Hold a robot's battery down. The pack weighs 1.5 kg and measures 80 along x, 140 along y and 70 high. It stands on a 4 mm foam pad, 68 along x and 128 along y, that should end up squeezed to 3 mm. Knocks reach 3 g upward. Something else already stops the pack from moving along y, but nothing stops it along x.

From the pack's centre, on the tray's upper face, four M4 studs stand at x ±53, y ±18. Other equipment begins at x -62. On the pack's rear face two plugs must stay free to pull, at y below -37 and above 49. Nothing may stand higher than 80 above the tray.

The space is dry and closed. The pack is exchanged a few times in the robot's life. 100 a year.

One folded strip can hold the pack down and also stop it along x. I make a top hat from 1.52 mm 5052 aluminium, laser-cut and bent four times.

Inside it is 81 wide, which leaves 0.5 mm at each end of the pack, and 73 high. That is the pack plus 3 mm, so tightening the nuts squeezes the pad by its 1 mm and takes up tolerances in the pack. The top ends at 74.5.

The strip is 60 wide and stays between the plugs. Its feet reach x ±59, with 4.5 mm holes over the studs.

At 3 g the pack lifts with 44 N, and the squeezed pad can push harder still. At a quarter's squeeze soft closed-cell foam gives up to 35 kPa, which is 305 N over 68 x 128 mm, so the strap may have to hold 349 N. The pack's top is flat and stiff, so this load lies evenly along the span or nearer the legs. Taken as even, it bends the top to about 153 MPa. 5052-H32 yields at 160 or more, so 1.52 mm is enough, but the pad must be no firmer than that. The cut edges are tumbled so that they don't chafe the pack's sleeve.

The model, in CadQuery:

```python
"""Battery strap."""

import cadquery as cq

CLEAR = {3: 3.4, 4: 4.5, 5: 5.5, 6: 6.6, 8: 9}  # ISO 273 medium holes
BATTERY = (80, 140, 70)
PAD_SQUEEZED = 3
BATTERY_PLAY = 0.5
STRAP_T, STRAP_W, STRAP_FOOT, STRAP_HOLE_IN, STRAP_HOLE_PITCH = 1.52, 60, 17, 6, 36
STRAP_LEG, STRAP_H = BATTERY[0] / 2 + BATTERY_PLAY, PAD_SQUEEZED + BATTERY[2]
STRAP_HALF = STRAP_LEG + STRAP_T + STRAP_FOOT
STRAP_HOLES = [(i * (STRAP_HALF - STRAP_HOLE_IN), j * STRAP_HOLE_PITCH / 2) for i in (-1, 1) for j in (-1, 1)]

STRAP_LINE = [(-STRAP_HALF, 0), (-STRAP_LEG, 0), (-STRAP_LEG, STRAP_H), (STRAP_LEG, STRAP_H), (STRAP_LEG, 0), (STRAP_HALF, 0)]
STRAP_OUTSIDE = [
    (STRAP_HALF, STRAP_T),
    (STRAP_LEG + STRAP_T, STRAP_T),
    (STRAP_LEG + STRAP_T, STRAP_H + STRAP_T),
    (-STRAP_LEG - STRAP_T, STRAP_H + STRAP_T),
    (-STRAP_LEG - STRAP_T, STRAP_T),
    (-STRAP_HALF, STRAP_T),
]

# Edge centres at the inside of all four bends, and at the outside of the foot bends
INNER_BENDS = cq.selectors.BoxSelector(
    (-STRAP_LEG - 1.5 * STRAP_T, -1, STRAP_T / 2), (STRAP_LEG + 1.5 * STRAP_T, 1, STRAP_H + STRAP_T / 2)
)
FOOT_BENDS = cq.selectors.BoxSelector(
    (-STRAP_LEG - STRAP_T / 2, -1, -STRAP_T / 2), (STRAP_LEG + STRAP_T / 2, 1, STRAP_T / 2)
)

strap = (
    cq.Workplane("XZ")
    .polyline(STRAP_LINE + STRAP_OUTSIDE)
    .close()
    .extrude(STRAP_W / 2, both=True)
    .edges("|Y")
    .edges(INNER_BENDS)
    .fillet(STRAP_T)
    .edges("|Y")
    .edges(FOOT_BENDS)
    .fillet(2 * STRAP_T)
    .edges("|Y and >Z")
    .fillet(2 * STRAP_T)
)

holes = cq.Workplane("XY").pushPoints(STRAP_HOLES).circle(CLEAR[4] / 2).extrude(STRAP_T, both=True)

result = strap.cut(holes)
```
